Holds a robot's wheel axle in two ball bearings on a sheet-metal arm. Two per robot, 4,000 a year. Datum: the arm's outer face on the axle's line; outward is plus (mm).

- Arm: wall 2.66 thick, hole 36.3, four M4 screws on a circle of 46 at 45°. A shaft coupling turns behind it, from −12 inward.
- Bearings: two 6001 (12 x 28 x 8), side by side from +4 to +20. They must stay put in both directions.
- Axle: a collar of 15.9 diameter comes up to +4 from inside.
- Wheel: a sleeve of 16.6 to 18.5 diameter starts at +20; its web is at +30.
- Load: up to 105 N at the tyre's middle, +32.
- Indoors, floors wiped wet.

The tyre stands outside both bearings. With their centres at +8 and +16, 105 N gives 105 × 24 / 8 = 315 N on the outer one and 210 N on the inner. That is small for a 6001, so the pair can sit close together and the housing stays short.

Both seats must be in line, so the bore is turned in one chucking from 6061 bar. It is 27.99 mm, a light press on the outer rings. A lip with a 24 mm bore stops the bearings inward and clears the axle's collar by 4 mm all round. A groove for a 28 mm circlip holds them outward.

The 36 mm spigot enters the arm's hole and centres the housing. A 56 mm flange, 5 mm thick, takes the four screws. The body leaves 4 mm round the bearings and 3.3 mm at the groove. It ends at +23.5, short of the wheel's web.

The model, in FreeCAD:

```python
"""Bearing housing. z runs outward along the axle, and the arm's outer face, the brief's zero, lies at z = 180."""

import math
import FreeCAD as App
import Part
from FreeCAD import Vector

SMALL, MEDIUM, LARGE = 2.2, 2.9, 3.5
CLEAR = {SMALL: 2.5, MEDIUM: 3.2, 3: 3.4, LARGE: 3.9, 4: 4.5, 5: 5.5}
DRIVE_OUT = 180
BEARING_OUT, BEARING_WIDE, BEARING_AT, BEARING_FIT = 28, 8, 184, 0.01  # 6001
HOUSING_SEAT = BEARING_OUT - BEARING_FIT
HOUSING_D, HOUSING_FLANGE, HOUSING_PCD, HOUSING_START, HOUSING_END, HOUSING_LIP, FLANGE_T = 36, 56, 46, 177.5, 203.5, 24, 5
CIRCLIP_GROOVE, CIRCLIP_WIDE = 29.4, 1.3  # DIN 472, 28 mm
HUB_AT = BEARING_AT + 2 * BEARING_WIDE


def polar(r, degrees):
    return r * math.cos(math.radians(degrees)), r * math.sin(math.radians(degrees))


HOUSING_SCREWS = [polar(HOUSING_PCD / 2, 45 + 90 * k) for k in range(4)]


def turned(*profile):
    """A solid of revolution about z from (diameter, z) along its outline."""
    points = [Vector(d / 2, 0, z) for d, z in profile]
    face = Part.Face(Part.makePolygon(points + points[:1]))
    return face.revolve(Vector(0, 0, 0), Vector(0, 0, 1), 360)


groove = HUB_AT + CIRCLIP_WIDE
housing = turned((HOUSING_LIP, HOUSING_START), (HOUSING_D - 1, HOUSING_START), (HOUSING_D, HOUSING_START + 0.5), (HOUSING_D, DRIVE_OUT), (HOUSING_FLANGE, DRIVE_OUT),
                 (HOUSING_FLANGE, DRIVE_OUT + FLANGE_T), (HOUSING_D, DRIVE_OUT + FLANGE_T), (HOUSING_D, HOUSING_END), (HOUSING_SEAT + 1, HOUSING_END), (HOUSING_SEAT, HOUSING_END - 0.5),
                 (HOUSING_SEAT, groove), (CIRCLIP_GROOVE, groove), (CIRCLIP_GROOVE, HUB_AT), (HOUSING_SEAT, HUB_AT), (HOUSING_SEAT, BEARING_AT), (HOUSING_LIP, BEARING_AT))
housing = housing.cut([Part.makeCylinder(CLEAR[4] / 2, FLANGE_T + 2, Vector(x, y, DRIVE_OUT - 1)) for x, y in HOUSING_SCREWS])

result = housing
Part.show(result)
```
